A gearmotor sticks out of the end of a rail cart's base and needs a cover against knocks and reaching hands. Datum: the end beam's outer face (x, outward), the cart's middle line (y), the floor (z).

- Machinery fills x 0 to 290 and y 144 to 955. The motor needs air, and its brake lever stands up above it.
- Fixing: M10 threads in the end beam at y 68, and in a plate whose face is at x 40 at y 1,012; both at z 130 and 240.
- A moving bumper passes at x 317.
- A foam safety bumper is screwed to this part's face at y 105 with three M6 screws, at x 110 and z 100, 170 and 240. It is pushed along y with up to 500 N, centred on x 220.
- Leave the floor 40 clear.
- 12 a year.

Between machinery at 290 and a bumper passing at 317 there is room for one sheet. Folded S235, 5 thick, puts the back's outer face at 302: 7 clear inside, 15 outside.

The form is a tray in plan, 870 wide and 240 high, from z 50 to 290. Top and bottom stay open for the motor's air and the brake lever. The legs are 302 and 262 long because their two seats are 40 apart, and each ends in a 60 mm foot turned outward, so the screws go in from outside with the drive in place.

The near leg carries the foam bumper on three M6 threads. If the back gave no help, 500 N x 220 mm on a 240 x 5 section would make 110 MPa, which S235 stands.

It is laser-cut flat with its holes and folded four times at 6 mm inside radius, feet first, since the legs would block them later.

The model, in CadQuery:

```python
"""Drive guard. The back lies on z = 0, outside down; the long leg stands at +x, and both feet fold outward."""

import math
import cadquery as cq

CLEAR = {4: 4.5, 5: 5.5, 6: 6.6, 10: 11, 12: 13.5, 16: 17.5, 20: 22}
RAIL_X = (-1465, 1375)
CHEEK_T = 40
CHEEK_A = 75
BUMPER_Z = 50
BUMPER_T = 5
BUMPER_R = 6
FOAM_SCREW_X = 1560
FOAM_SCREW_Z = (100, 170, 240)
SHIELD_X, SHIELD_Y, SHIELD_TOP, SHIELD_FOOT, SHIELD_SCREW, SHIELD_SCREW_Z = 1752, (105, 975), 290, 60, 37, (130, 240)  # the travel drive's guard


def corner(build, *points):
    return build.edges("|Y").filter(
        lambda e: any(math.hypot(e.Center().x - x, e.Center().z - z) < 0.01 for x, z in points)
    )


SHIELD_W, SHIELD_H = SHIELD_Y[1] - SHIELD_Y[0], SHIELD_TOP - BUMPER_Z
SHIELD_LEGS = (SHIELD_X - RAIL_X[1] - CHEEK_A, SHIELD_X - RAIL_X[1] - CHEEK_A - CHEEK_T)  # to the end beam and to the cheek
SHIELD_HOLES = [(i * (SHIELD_W / 2 + SHIELD_SCREW), z - BUMPER_Z) for i in (1, -1) for z in SHIELD_SCREW_Z]
SHIELD_TAPS = [(z - BUMPER_Z, SHIELD_X - FOAM_SCREW_X) for z in FOAM_SCREW_Z]

half, t = SHIELD_W / 2, BUMPER_T
flanks = [[(i * half, 0), (i * half, leg - t), (i * (half + SHIELD_FOOT), leg - t), (i * (half + SHIELD_FOOT), leg), (i * (half - t), leg), (i * (half - t), t)] for i, leg in zip((1, -1), SHIELD_LEGS)]

guard = cq.Workplane("XZ").polyline([*flanks[0], *reversed(flanks[1])]).close().extrude(-SHIELD_H)
guard = corner(guard, *[flank[k] for flank in flanks for k in (0, 4)]).fillet(BUMPER_R + t)
guard = corner(guard, *[flank[k] for flank in flanks for k in (1, 5)]).fillet(BUMPER_R)

guard = guard.cut(
    cq.Workplane("XY").pushPoints(SHIELD_HOLES).circle(CLEAR[10] / 2).extrude(SHIELD_LEGS[0])
)
guard = guard.cut(
    cq.Workplane("YZ", origin=(half - t, 0, 0)).pushPoints(SHIELD_TAPS).circle(6 / 2).extrude(t)  # drive bumper
)

result = guard
```
